Three nested compression springs push against this lid with 26 kN in all; it closes their cast case. Measure from the case's mouth and axis.

The mouth is 284 square with 62 corner radii. It has eight M12 threads on a 151 radius, 9° either side of each diagonal, and two 8 mm pins on a 160 radius, on opposite corners: one is round, the other a diamond pin that gives way along the line between them. The springs measure 238, 190 and 150 outside, with 21, 17 and 14 wire. The case centres the largest. The piston's seats step 4 mm toward the lid for each smaller spring, and all three need the same fitted length.

A guide tube for the pull rod is pressed through the middle: 70 across, with a 100 collar on the spring side. Outside, the rod's eye comes within 29.7 of the mouth. We need 1,500 yearly.

The eye leaves room for a plate up to 29 mm thick. I take 25 mm S235, which clears it by 4.7 and can be laser-cut to outline, then drilled, bored and recessed on one side.

The largest spring bears on the flat face. The middle one sits in a recess 192 mm across and 4 deep, the smallest in one 152 across and 8 deep. These depths follow the piston's steps, so all three springs are equally long when fitted, and 1 mm of play all round keeps the two smaller ones centred.

Below the deeper recess 17 mm of plate remain. That is the length of the 70 mm bore that grips the guide tube. The tube's collar bears on the recess floor, inside the smallest spring.

Each of the eight screws takes 26 / 8 = 3.3 kN through a 13.5 mm hole. The two pin holes are reamed, because they align the rod's guide with the case.

The model, in build123d:

```python
"""Balancer lid."""

from math import acos, atan2, cos, hypot, pi, radians, sin, tan
from typing import NamedTuple
from build123d import *

PALLET_HIGH = 141
J2_FORWARD, J2_HIGH = 312, 670
J2_POSE = -39
TURRET = Pos(0, 0, PALLET_HIGH)
ARM = TURRET * Pos(J2_FORWARD, 0, J2_HIGH) * Rot(0, J2_POSE, 0)
STOCK = 3
LEAD_IN = 0.6
DOWEL_DEEP = 11  # of a blind dowel hole; a diamond pin is pressed home onto its floor
GROOVE_WIDE = 4
GROOVE_DEEP = 2.4
PITCH = {3: 0.5, 4: 0.7, 5: 0.8, 6: 1, 8: 1.25, 10: 1.5, 12: 1.75, 16: 2, 23: 1, 24: 2, 40: 1.5}
CLEARANCE = {3: 3.4, 4: 4.5, 5: 5.5, 6: 6.6, 8: 9, 10: 11, 12: 13.5, 16: 17.5}
CAP_HEAD = {3: (5.5, 2.5), 4: (7, 3), 5: (8.5, 4), 6: (10, 5), 8: (13, 6), 10: (16, 8), 12: (18, 10), 16: (24, 14)}
X, Y, Z = Vector(1, 0, 0), Vector(0, 1, 0), Vector(0, 0, 1)
CUT = Mode.SUBTRACT


def facing(way, at=(0, 0, 0), turn=0):
    """A work plane at a point, looking along way."""
    across = Y if abs(way.X) > 0.99 else (X - way * way.X).normalized()
    return Plane(at, across.rotate(Axis((0, 0, 0), way), turn), way)


def round_about(plane, radius, angles):
    return [plane.from_local_coords((radius * cos(radians(a)), radius * sin(radians(a)))) for a in angles]


def evenly(count, first=0):
    return [first + 360 * k / count for k in range(count)]


def clusters(count, step, first=0, groups=3):
    """Angles of evenly spaced groups of holes."""
    return [middle + step * (k - (count - 1) / 2) for middle in evenly(groups, first) for k in range(count)]


class Seat(NamedTuple):
    """Round cuts whose floors look along way. keep: a spigot that is left standing; lead: the chamfer of a fit."""

    way: Vector
    floors: list
    d: float
    deep: float
    keep: float = 0
    fit: bool = False
    lead: tuple = (LEAD_IN, LEAD_IN)


class Pad(NamedTuple):
    """A milled face that looks along way."""

    way: Vector
    middle: tuple
    long: float
    wide: float
    deep: float = STOCK + 1


class BackFace(NamedTuple):
    """A cut from the side with a grooving tool: the far side of a flange, or a groove round a spigot."""

    way: Vector
    middle: tuple
    d: float
    keep: float
    deep: float = 10


class RingGroove(NamedTuple):
    """A groove in a bore, for a retaining ring or a keyway's run-out, from its deeper flank along way."""

    way: Vector
    middle: tuple
    bore: float
    d: float
    deep: float


class CordGroove(NamedTuple):
    """An O-ring's groove in a face: two half circles of mean diameter d, long apart."""

    way: Vector
    middle: tuple
    long: float
    d: float

    def track(self, more=0):
        return belt([(side * self.long / 2, 0, (self.d + more) / 2) for side in (-1, 1)])


class Holes(NamedTuple):
    """Holes whose mouths look along way. With a thread depth, d is the thread's size."""

    way: Vector
    mouths: list
    d: float
    deep: float
    thread: float = 0
    reamed: bool = False

    def within(self, plane):
        """The same holes for a piece that is built on that plane."""
        way = plane.to_local_coords(plane.origin + self.way)
        return self._replace(way=way, mouths=[plane.to_local_coords(Vector(p)) for p in self.mouths])


def tapped(way, mouths, size, thread):
    return Holes(way, mouths, size, thread + 3 * PITCH[size], thread)


class Bolts(NamedTuple):
    """ISO 4762 screws of class 12.9, fitted with thread locker, at points of a joint face; their heads lie grip further along way."""

    link: Location
    way: Vector
    points: list
    size: int
    length: int
    grip: float

    def heads(self):
        return [Vector(p) + self.way * self.grip for p in self.points]

    def tapped(self, through=0):
        if through:
            return Holes(self.way, self.points, self.size, through, through)
        return tapped(self.way, self.points, self.size, self.length - self.grip + 2 * PITCH[self.size])

    def clear(self):
        return Holes(-self.way, self.points, CLEARANCE[self.size], self.grip)

    def from_heads(self):
        return Holes(self.way, self.heads(), CLEARANCE[self.size], self.grip)

    def sunk(self, deep):
        return Seat(self.way, self.heads(), CAP_HEAD[self.size][0] + 2, deep)

    def places(self):
        return [self.link * facing(self.way, p).location for p in self.heads()]


class Dowels(NamedTuple):
    """ISO 2338 pins two diameters long, half in each side of a joint face."""

    link: Location
    way: Vector
    points: list
    d: int = 8

    def holes(self, side=1, deep=DOWEL_DEEP):
        return Holes(self.way * side, self.points, self.d, deep, reamed=True)

    def places(self):
        return [self.link * facing(self.way, p).offset(-self.d).location for p in self.points]

    def diamond(self, centre, side=1):
        """The last of them as a diamond pin, with its head on side of the joint face, and its lands square to the line from centre."""
        point = self.points[-1]
        return [self.link * Plane(point, self.way.cross(point - centre), self.way * side).location]


class Panel(NamedTuple):
    """A flat of a sheet piece, anticlockwise. A flange is (edge number, angle, panel), and lies on that edge's middle."""

    corners: list
    flanges: list = ()
    windows: list = ()


class Sheet(NamedTuple):
    """Sheet on a plane of its link, bent at an inside radius of its thickness."""

    plane: Plane
    thick: float
    panel: Panel
    holes: list = ()


def oblong(x0, x1, y0, y1, r=0):
    return [(x0, y0, r), (x1, y0, r), (x1, y1, r), (x0, y1, r)]


def outline(corners):
    """A sketch through corners (x, y), or (x, y, radius) where they are rounded; a negative radius bevels."""
    points, turns = [Vector(c[:2]) for c in corners], []
    for k, (corner, p) in enumerate(zip(corners, points)):
        if len(corner) < 3 or not corner[2]:
            turns.append([p])
            continue
        back, on = (points[k - 1] - p).normalized(), (points[(k + 1) % len(points)] - p).normalized()
        half, r = acos(back.dot(on)) / 2, abs(corner[2])
        arc = [p + back * r / tan(half), p + (back + on).normalized() * (r / sin(half) - r), p + on * r / tan(half)]
        turns += [arc] if corner[2] > 0 else [arc[:1], arc[2:]]
    return joined_up(turns)


def belt(circles):
    """A sketch drawn tight round circles (x, y, r), anticlockwise; it passes inside those of negative r."""
    normals, turns = [], []
    for (x0, y0, r0), (x1, y1, r1) in zip(circles, circles[1:] + circles[:1]):
        normals.append(atan2(y1 - y0, x1 - x0) - acos((r0 - r1) / hypot(x1 - x0, y1 - y0)))
    for k, (x, y, r) in enumerate(circles):
        wrap = (normals[k] - normals[k - 1]) % (2 * pi if r >= 0 else -2 * pi)
        angles = [normals[k - 1] + wrap * part for part in ((0, 0.5, 1) if r else (0,))]
        turns.append([Vector(x + r * cos(a), y + r * sin(a)) for a in angles])
    return joined_up(turns)


def joined_up(turns):
    """Sharp corners and three-point arcs, joined by straight lines."""
    edges = []
    for turn, following in zip(turns, turns[1:] + turns[:1]):
        if len(turn) == 3:
            edges.append(Edge.make_three_point_arc(*turn))
        if (following[0] - turn[-1]).length > 1e-6:
            edges.append(Edge.make_line(turn[-1], following[0]))
    face = Face(Wire(edges))
    return face if face.normal_at().Z > 0 else -face


def spun(profile, plane=Plane.XY, mode=Mode.ADD):
    """Revolves a profile of (r, z) about a plane's normal."""
    revolve(plane.location * Plane.XZ.location * outline(profile), Axis(plane.origin, plane.z_dir), mode=mode)


def prism(sketch, z0, z1, plane=Plane.XY, mode=Mode.ADD):
    extrude(plane.offset(z0).location * sketch, z1 - z0, dir=plane.z_dir, mode=mode)


def cut_profile(cut):
    """The section (r, z) that a round cut takes away."""
    r = cut.d / 2
    if isinstance(cut, BackFace):
        return oblong(cut.keep / 2, r, -cut.deep, 0)
    if isinstance(cut, RingGroove):
        return oblong(0, r, 0, cut.deep)
    if isinstance(cut, Holes):
        if 0 < cut.thread < cut.deep:
            core = r - PITCH[cut.d] / 2
            return [(0, 0), (r, 0), (r, -cut.thread), (core, -cut.thread), (core, -cut.deep), (0, -cut.deep)]
        return oblong(0, r, -cut.deep, 0)
    if cut.fit and cut.keep:
        inner = cut.keep / 2
        return [(inner, 0), (r, 0), (r, cut.deep), (inner - LEAD_IN, cut.deep), (inner, cut.deep - LEAD_IN)]
    if cut.fit:
        across, long = cut.lead
        return [(0, 0), (r, 0), (r, cut.deep - long), (r + across, cut.deep), (0, cut.deep)]
    return oblong(cut.keep / 2, r, 0, cut.deep)


def cutters(cut):
    with BuildPart() as tool:
        if isinstance(cut, Pad):
            prism(outline(oblong(-cut.long / 2, cut.long / 2, -cut.wide / 2, cut.wide / 2, 10)), 0, cut.deep)
        elif isinstance(cut, CordGroove):
            prism(cut.track(GROOVE_WIDE) - cut.track(-GROOVE_WIDE), -GROOVE_DEEP, 0)
        else:
            spun(cut_profile(cut))
    points = cut[1] if isinstance(cut, (Seat, Holes)) else [cut.middle]
    return [facing(cut.way, p).location * tool.part for p in points]


def machine(cuts):
    """Takes seats, pads and holes out of the part that is being built."""
    for drilled in (False, True):
        tools = [tool for cut in cuts if isinstance(cut, Holes) == drilled for tool in cutters(cut)]
        if tools:
            add(tools, mode=CUT)


BALANCER_Y, TRUNNION_X, TRUNNION_HIGH, CRANK = 215, -325, 700, 220
TRUNNION_POINT = (TURRET * Pos(TRUNNION_X, BALANCER_Y, TRUNNION_HIGH)).position
CRANK_POINT = (ARM * Pos(-CRANK, BALANCER_Y, 0)).position
BALANCER = Plane(TRUNNION_POINT, Y, CRANK_POINT - TRUNNION_POINT).location
CASE_MOUTH = 320
LID_THICK = 25
LID_CORNERS = oblong(-142, 142, -142, 142, 62)
LID_BOLTS = Bolts(BALANCER, Z, round_about(Plane.XY.offset(CASE_MOUTH), 151, clusters(2, 18, 45, 4)), 12, 45, LID_THICK)
LID_DOWELS = Dowels(BALANCER, Z, round_about(Plane.XY.offset(CASE_MOUTH), 160, (45, 225)))
SPRINGS = {"outer": (21, 238, 7, 675), "middle": (17, 190, 9, 675), "inner": (14, 150, 11, 635)}  # wire, outside, active coils, free
SPRING_STEP, SPRING_PLAY = 4, 2  # each spring is centred by a step of the piston, and by the case or a recess of the lid
BALANCER_LID = Sheet(Plane.XY.offset(CASE_MOUTH), LID_THICK, Panel(LID_CORNERS))
LID_DOWEL_HOLES = LID_DOWELS.holes(-1, LID_THICK).within(BALANCER_LID.plane)
LID_CUTS = [Seat(-Z, [Z * k * SPRING_STEP], SPRINGS[which][1] + SPRING_PLAY, SPRING_STEP) for k, which in ((1, "middle"), (2, "inner"))]
LID_CUTS += [Seat(-Z, [Z * LID_THICK], 70, LID_THICK - 2 * SPRING_STEP, fit=True), LID_BOLTS.clear().within(BALANCER_LID.plane), LID_DOWEL_HOLES]

with BuildPart() as lid:
    prism(outline(LID_CORNERS), 0, LID_THICK)
    machine(LID_CUTS)

result = lid.part
```
